Hot air leaves a mower's engine bay by three windows, 100 × 56 mm, in each side wall of its tub, and this part must lead it outward while keeping mud from the track out of the windows. Seen from the machine's centre plane and the ground, the tub wall stands 202 mm out with the windows centred at z 332, a tray's underside closes the space above at z 375, and a rear wall closes it behind at x -600, but only as far as 300 mm out; the windows lie between x -580 and -40. The track runs alongside with its inner edge 326 mm out and its top at z 294, and needs at least 10 mm of air. The part joins tub, tray and rear wall for good, on both sides of the machine, so 600 are used each year.

Tub, tray and this part together form a duct, so it needs just two flat panels and one bend. I cut it from 3.04 mm S235, thick enough to weld to the chassis without burning through, and coat it with the chassis.

The lower panel leaves the tub at z 236, below the windows, and rises gently to 298 mm out. There the sheet bends by 57° and climbs past the track's upper corner to the tray, 340 mm out. The corner stays 14 mm from the steep panel.

That panel holds 30 slots of 55 × 7 mm, about 112 cm². At tub and tray the square-cut edges come within 0.1 mm on the duct's side and open to about 1 mm on the outside, where they are welded. A piece bent slightly large just sits lower or further out, and the track's corner has 4 mm to spare for that. The length is 798 mm, from the rear wall to x 198, past all the windows. The front end is open, 238 mm from the nearest window. At the rear, a wall that ends 300 mm out leaves a three-cornered hole between its edge and the steep panel, 37 mm wide at the tray and 103 mm high, only 20 mm from the nearest window, and mud can get in there. I have therefore asked the rear wall's designer to widen it on both sides along the panel, from 300 mm out at z 255 to 338 mm out at z 368; that leaves 7 mm under the tray, no more than a slot's width. It costs the wall no bend, where a flap on this part would need one. The square end of this part meets the wider wall as it is. Both ends are alike, so the same piece turned round fits the other side.

The part in FreeCAD (millimetres):

```python
"""Skirt, as it sits on the left. y is the distance out from the machine's centre plane and z the height above the ground; x = 0 is the skirt's own middle, which lies at x -201 on the machine."""

import math
import FreeCAD as App
import Part
from FreeCAD import Vector

SHEET = 3.04
BEND_R = 4
TUB_OUT = 202
REAR_X = -600
TRAY_LOW = 375
SKIRT_FRONT = 198
X = Vector(1, 0, 0)


def line(a, b):
    return Part.LineSegment(a, b).toShape()


def arc(a, b, c):
    return Part.Arc(a, b, c).toShape()


half = (SKIRT_FRONT - REAR_X) / 2
root = Vector(-half, TUB_OUT + 0.8, 236)
knee = Vector(-half, 298, 258)
top = Vector(-half, 340, TRAY_LOW - 1.1)
run = (knee - root).normalize()
rise = (top - knee).normalize()

# Sheet metal behind the outer faces, bent at the knee
run_in, rise_in = X.cross(run), X.cross(rise)
outer_r = BEND_R + SHEET
setback = outer_r * math.tan(run.getAngle(rise) / 2)
near, far = knee - run * setback, knee + rise * setback
centre = near + run_in * outer_r
middle = (knee - centre).normalize()
root_in, near_in = root + run_in * SHEET, near + run_in * SHEET
top_in, far_in = top + rise_in * SHEET, far + rise_in * SHEET
profile = Part.Wire([
    line(root, near),
    arc(near, centre + middle * outer_r, far),
    line(far, top),
    line(top, top_in),
    line(top_in, far_in),
    arc(far_in, centre + middle * BEND_R, near_in),
    line(near_in, root_in),
    line(root_in, root),
])
skirt = Part.Face(profile).extrude(X * (2 * half))

# Slots, 55 x 7 overall, in 3 rows of 10
origin = Vector(0, knee.y, knee.z) + rise * 45 - rise_in
u, v = X * ((55 - 7) / 2), rise * (7 / 2)
end = X * (55 / 2)
outline = Part.Wire([
    line(origin - u - v, origin + u - v),
    arc(origin + u - v, origin + end, origin + u + v),
    line(origin + u + v, origin - u + v),
    arc(origin - u + v, origin - end, origin - u - v),
])
slot = Part.Face(outline).extrude(rise_in * (SHEET + 2))
slots = [slot.translated(X * (75 * (i - 4.5)) + rise * (18 * (j - 1)))
         for i in range(10) for j in range(3)]

result = skirt.cut(slots)
Part.show(result)
```
